Inside a relay, this insulating plate joins contacts, magnet and indicator flag to a 29.8 x 33.7 mm base; 500,000 are needed a year, V-0, for -40 to +70 C ambient. From the relay's axis and the plate's front face, it holds four contact brackets (tangs 4.2 x 0.8 mm at x ±9, z 8.2 and 12.7), whose 4 mm contacts switch 250 V 4.5 mm in front, and a yoke foot 11.4 mm wide and 2 mm thick, reaching z 1.9, its rear face 0.9 mm behind the datum, with 2 mm dowels at x ±2.6, z -1.3 and an M2.5 x 5 screw with 0.5 mm washer at z -7.3. Base studs of 1.2 x 3 mm at x ±13.4, z -2 offer 3 mm of grip, coil leads pass at x ±9 from z -14, the moving contacts' two 0.75 mm2 leads pass below the plate at x ±11.8, z -14, and the flag rocks on round feet, 1 mm thick and 3 mm wide, at x ±9, z 15.4, 1.2 mm behind the datum, and must not tip upwards.

Everything here is positioned from one face, so one moulding carries it all. PBT-GF30 V0 insulates and holds its size, and all slots and seats run along the pull of the mould.

The plate is 3 mm thick to suit the studs. Bracket slots are 4.3 x 0.88 mm, close round the tangs. The yoke's foot lies in a pocket 0.9 mm deep, and its dowels enter 2.04 mm holes, so they set the magnet's position while the screw only clamps. A 0.4 mm pad behind makes the grip 2.5 mm. With washer and foot that adds up to 5 mm, so the screw ends flush with the foot.

Between the poles stand two barriers 6 mm high, which reach 1.5 mm past the contacts' centres. The flag's feet stand in flared seats, and two lugs above its legs stop it from tipping upwards. Open notches in the lower edge let the coil leads through.

CAD program (build123d, mm):

```python
"""Contact plate. y counts from the relay's label face, so the plate's front face is at y = 37.3; +y runs to the rear, z up."""

from math import radians, sin
from build123d import *

DRAFT = 0.5
PLAY = 0.1  # of what fits into a moulding
SIDES = (1, -1)
BASE_W = 29.8
BASE_H = 33.7
SEAM_Y = 40.3
DECK_Y, DECK_LOW = 37.3, -12.6  # face and lower edge of the contact plate
BARRIER_AT, LUG_X = (4.6, 9.9), 9.6
DECK_STUDS, DECK_STUD_W, DECK_STUD_L = [(13.4, -2), (-13.4, -2)], 1.2, 3  # the staking punch passes the coil
NOTCH_W, NOTCH_Z = 2.6, -5.5
CORE_Y = 23.5
POLE_Z = 6
YOKE_T = 2
YOKE_Z = -16.3
YOKE_HALF = 14.7
FOOT_W = 11.4
FOOT_H = 18.2
SCREW_H = 9
SCREW_D = 2.5
DOWEL_AT = (2.6, 15)
DOWEL_D = 2
SCREW_L, WASHER_D, WASHER_T = 5, 6, 0.5
TERMINAL_X = 9
SCREW_Y = CORE_Y + YOKE_HALF - YOKE_T + SCREW_L
SWING = 2.6  # 0.8 of contact gap and 0.29 of overtravel (0.38 N), both set by bending the brackets
BLADE_T = 0.3
BLADE_Z = 3.6
BLADE_X = 9
CONTACT_ARM = 24
GAP = 0.8
FORK_PLAY = 0.1
FIXED_H = 0.6
MOVING_H = 0.7
BRACKET_T = 0.8
TANG_W = 4.2
FLAG_Z = 15.4
FLAG_T = 1
FLAG_PIVOT_Y = 38.5
NO_Z = POLE_Z + BLADE_Z + CONTACT_ARM * sin(radians(SWING)) - GAP - MOVING_H - FIXED_H - BRACKET_T / 2
NC_Z = NO_Z + BRACKET_T + 2 * (FIXED_H + MOVING_H) + BLADE_T + GAP


def symmetric(half):
    """Points on the +x side, followed by their mirror images."""
    return half + [(-x, *rest) for x, *rest in reversed(half)]


def across(y):
    """The plane square to the relay's axis at y; it looks toward the label."""
    return Plane.XZ.offset(-y)


def outline(corners, plane=Plane.XY):
    """A face from corners (x, y) or (x, y, radius)."""
    with BuildSketch() as face:
        Polygon(*[c[:2] for c in corners], align=None)
        for x, y, radius in [c for c in corners if len(c) == 3]:
            fillet(face.vertices().sort_by_distance((x, y, 0))[0], radius)
    return plane * face.sketch


def deck_stud(grow=0):
    with BuildSketch() as section:
        SlotOverall(DECK_STUD_L + grow, DECK_STUD_W + grow, rotation=90)
    return section.sketch


x, z = BASE_W / 2 - 0.05, BASE_H / 2 - 0.05
with BuildPart() as plate:
    extrude(outline(symmetric([(x, DECK_LOW, 2.5), (x, z, 0.5)]), across(SEAM_Y)), amount=SEAM_Y - DECK_Y)
    with BuildSketch(across(DECK_Y)), Locations(symmetric([BARRIER_AT])):  # arc barriers
        Rectangle(1.7, 9.8)
    extrude(amount=6, taper=3)
    with BuildSketch(across(DECK_Y)), Locations(symmetric([(LUG_X, z - 0.4)])):  # lugs before the flag's legs
        Rectangle(1.9, 0.8)
    extrude(amount=3.6, taper=DRAFT)
    floor, low, high = FLAG_PIVOT_Y + FLAG_T / 2 + 0.05, FLAG_Z - (FLAG_T + FORK_PLAY) / 2, FLAG_Z + (FLAG_T + FORK_PLAY) / 2
    for s in SIDES:  # flared seats of the flag's feet
        seat = outline([(DECK_Y, low - 0.2), (floor, low), (floor, high), (DECK_Y, high)], Plane.YZ.offset(s * BLADE_X))
        extrude(seat, amount=1.65, both=True, mode=Mode.SUBTRACT)
    with BuildSketch(across(DECK_Y)), Locations((0, YOKE_Z)):  # seat of the yoke's foot
        Rectangle(FOOT_W + 2 * PLAY, FOOT_H + 2 * PLAY, align=(Align.CENTER, Align.MIN))
    extrude(amount=DECK_Y - CORE_Y - YOKE_HALF, mode=Mode.SUBTRACT)
    with BuildSketch(across(SEAM_Y)), Locations((0, YOKE_Z + SCREW_H)):  # pad under the washer
        Circle(WASHER_D / 2 + 0.3)
    extrude(amount=SEAM_Y - SCREW_Y + WASHER_T)
    with BuildSketch(across(SCREW_Y)):
        with Locations([(s * BLADE_X, z) for s in SIDES for z in (NO_Z, NC_Z)]):
            Rectangle(TANG_W + PLAY, BRACKET_T + 0.08)
        with Locations(DECK_STUDS):
            add(deck_stud(PLAY))
        with Locations((0, YOKE_Z)), Locations(symmetric([DOWEL_AT])):
            Circle(DOWEL_D / 2 + 0.02)
        with Locations((0, YOKE_Z + SCREW_H)):
            Circle(SCREW_D / 2 + 0.2)
    extrude(amount=SCREW_Y - DECK_Y, mode=Mode.SUBTRACT)
    with BuildSketch(across(DECK_Y)), Locations(symmetric([(TERMINAL_X, DECK_LOW)])):  # notches for the coil leads
        RectangleRounded(NOTCH_W, 2 * (NOTCH_Z - DECK_LOW), 0.5)
    extrude(amount=DECK_Y - SEAM_Y, mode=Mode.SUBTRACT)

result = plate.part
```
